This part gathers the flux of two bar magnets and hands it to six steel screws in a guitar pickup. Quantity: 10,000 a year.

Each magnet is 57 mm long, 12.7 mm wide and 3.2 mm thick (+0.05/0). They lie flat, one on each side of the part, with their south edges clinging to it; there is 6 mm between them at most. A flat plastic bobbin and a thin metal plate clamp all three from above and below, so the part must not hold the plate off the magnets.

Measured from the middle of its length, the screws are M3 and stand at 5, 15 and 25 mm to both sides. They turn and slide freely through it, as close to the steel as is practical. One 3 mm clamping screw passes at 20 mm, on one side only. The assembler should not have to look which way round it goes. The part is earthed by contact, and sweat may reach it.

Flux wants soft iron and short air gaps, so the keeper is mild steel S235, as long as the magnets at 57 mm and as thick at 3.2 mm. The magnets' tolerance is all upward, and the keeper's must be all downward: 3.2 mm at most over its zinc. Plating adds up to 0.02 mm to the thickness, so the bar is bought at 3.18 mm at most. The magnets are then clamped first and the thin plate takes up the difference.

It is 5 mm wide. The six 3.1 mm holes leave 0.05 mm round each screw, and 0.95 mm of steel on each side. The clamping screw's hole is 3.3 mm and is repeated at the other end, so the bar fits either way round.

The webs beside those holes are 0.85 mm, too thin to punch cleanly through 3.2 mm of steel. The part is therefore sawn from bright flat bar, whose faces need no machining, and drilled through in one set-up. It is tumbled and then zinc plated, which resists sweat and still conducts.

The model, in CadQuery:

```python
"""Keeper."""

import cadquery as cq

POLES, PITCH = 6, 10  # 50 mm string spacing
SCREW_X = 2 * PITCH
CLEAR_D = 3.3
MAGNET_L = 57
MAGNET_T = 3.2
KEEPER_L, KEEPER_W, KEEPER_HOLE_D = MAGNET_L, 5, 3.1  # bright bar, never thicker than the magnets, close round the poles
POLE_XS = [(i - (POLES - 1) / 2) * PITCH for i in range(POLES)]
POLE_AT = [(x, 0) for x in POLE_XS]
SCREW_AT = [(-SCREW_X, 0), (SCREW_X, 0)]

keeper = (
    cq.Workplane("XY")
    .box(KEEPER_L, KEEPER_W, MAGNET_T, centered=(True, True, False))
    .faces(">Z")
    .workplane(origin=(0, 0, 0))
    .pushPoints(POLE_AT)
    .hole(KEEPER_HOLE_D)
    .pushPoints(SCREW_AT)
    .hole(CLEAR_D)
)

result = keeper
```
